Under the slanted rear edge of a formed ABS foot cover, 3 mm thick, something must carry a person's tread of 1,000 N down to an aluminium beam. The beam's top and the cover's underside are parallel and 38.1 mm apart; the flat strip in which both can be reached is about 12 mm wide and 210 mm long, between the cover's rounded edge and the end of another rib, which stands under a recess in the cover. It goes in with the cover, has to stay with it when the cover is lifted off, and 80 are needed a year.

The gap is constant, so a plain upright strip does the job: 200 mm long, 38.1 mm high and 6 mm thick, sawn from ABS sheet. It uses nearly the whole length of the flat; of the slanted edge, which is some 320 mm long, about 60 mm at each end reach past it and bend alone.

ABS bonds well to the ABS cover, so the rib is glued to it and lifts off with it; on the beam it only stands. At 6 mm it leaves 3 mm on each side of the 12 mm flat for placing by hand.

Strength is no concern. If a shoe loads only 50 mm of the length, the stress is 1,000 / (50 x 6) = 3.3 N/mm², and the strip is only about six times as high as it is thick. Holes or feet would add work and carry nothing.

The part in OpenSCAD (millimetres):

```openscad
// Wing rib. Heights are from the floor: it stands on the beam's top, at DECK.

$fn = 96;

WALL = 3; // formed ABS covers
PLATE = 15.88;
RIB_T = 6; // bonded into covers that are leant or trodden on
CASTOR_H = 87;
DECK = CASTOR_H + PLATE; // top of base plate and foot beams
FOOT_TOP = 144;
WING_RIB_L = 200;

module block(x0, x1, y0, y1, z0, z1) {
    translate([x0, y0, z0])
        cube([x1 - x0, y1 - y0, z1 - z0]);
}

block(0, WING_RIB_L, -RIB_T / 2, RIB_T / 2, DECK, FOOT_TOP - WALL);
```
